This gear takes the output of a planetary gearbox to the wheel gear of a mobile robot, and halves the speed. Distances z run from the gearbox's mounting face.

- Shaft: 14 mm, from a 17 mm shoulder at z = 5 to z = 34, with a 5 × 5 × 25 key from z = 6 to 31 whose top is 9 mm from the axis.
- Mating gear: 56 teeth, module 1.5, 20 degrees, from z = 18 to 34, at 63 mm centre distance.
- Torque 12.8 N m at peak, both ways, at up to 300 rpm.
- A cover's inner face lies at z = 36.
- Gearbox and pinion go in together through a 50 mm bore.
- It must not creep along the shaft. Greased, closed case.
- 100 a year.

Half of 56 teeth is 28, which gives a 42 mm pitch circle and the 63 mm centres. The tip circle is 45 mm, so the pinion passes the 50 mm bore on its gearbox.

The teeth are 18 mm long and overlap the mating gear by 1 mm at each end. At peak they carry 12.8/0.021 = 610 N, about 72 MPa at the root over 16 mm of contact. 42CrMo4 bought at 30 HRC takes that without heat treatment after cutting, so nothing distorts.

A 32 mm hub, 12 mm long, sits against the shaft's shoulder. It is smaller than the 38.25 mm root circle, so the hob runs out freely over it. An M5 set screw in the hub presses on the key and stops the pinion creeping, clear of the teeth. The keyway is broached through the full 30 mm, with 0.04 mm of play on the key.

CAD program (CadQuery, mm):

```python
"""Pinion. Its z = 0 is the hub's end on the shaft's shoulder, 5 mm from the gearbox's mounting face; GEAR_Z and HUB_Z count from that mounting face."""

import math
import cadquery as cq

GEAR_M = 1.5
PINION_TEETH = 28
BACKLASH = 0.1
GEAR_Z = 18
GEAR_W = 16
HUB_Z = 5
MOTOR_SHAFT = 14
PINION_HUB, PINION_HUB_L, KEYWAY_PLAY = 32, GEAR_Z - 1 - HUB_Z, 0.04
PINION_KEYWAY = (5, MOTOR_SHAFT / 2 + 2.3)


def hub_keyway(size, height):
    """DIN 6885, on +x."""
    return cq.Workplane("XY").box(size[1], size[0] + KEYWAY_PLAY, height, centered=(False, True, False))


def spur(teeth, z):
    """Involute teeth, 20 degrees, with one tooth on +x."""
    pitch_r = GEAR_M * teeth / 2
    base_r, root_r, tip_r = pitch_r * math.cos(math.radians(20)), pitch_r - 1.25 * GEAR_M, pitch_r + GEAR_M
    involute = lambda r: math.tan(math.acos(min(base_r / r, 1))) - math.acos(min(base_r / r, 1))
    half = lambda r: (math.pi * GEAR_M / 2 - BACKLASH) / (2 * pitch_r) + involute(pitch_r) - involute(r)
    foot_r = pitch_r - 0.9 * GEAR_M
    at = lambda r, a: (r * math.cos(a), r * math.sin(a))
    step = 2 * math.pi / teeth
    root = half(foot_r) + 0.2 * GEAR_M / root_r
    sketch = cq.Workplane("XY", origin=(0, 0, z)).moveTo(*at(foot_r, -half(foot_r)))
    for k in range(teeth):
        a = k * step
        sketch = (
            sketch
            .threePointArc(at(pitch_r, a - half(pitch_r)), at(tip_r, a - half(tip_r)))
            .lineTo(*at(tip_r, a + half(tip_r)))
            .threePointArc(at(pitch_r, a + half(pitch_r)), at(foot_r, a + half(foot_r)))
            .lineTo(*at(root_r, a + root))
            .lineTo(*at(root_r, a + step - root))
        )
        if k < teeth - 1:
            sketch = sketch.lineTo(*at(foot_r, a + step - half(foot_r)))
    return sketch.close()


hub, top = PINION_HUB_L, GEAR_Z + GEAR_W + 1 - HUB_Z
part = (
    cq.Workplane("XY")
    .circle(PINION_HUB / 2)
    .extrude(hub)
    .union(spur(PINION_TEETH, hub).extrude(top - hub))
    .faces(">Z")
    .workplane(origin=(0, 0, top))
    .hole(MOTOR_SHAFT + 0.03)
    .faces("<Z")
    .edges(cq.selectors.RadiusNthSelector(0))
    .chamfer(0.5)
    .cut(hub_keyway(PINION_KEYWAY, top))
    .cut(cq.Workplane("YZ", origin=(PINION_HUB / 2, 0, hub / 2)).circle(5 / 2).extrude(-9))
)

result = part
```
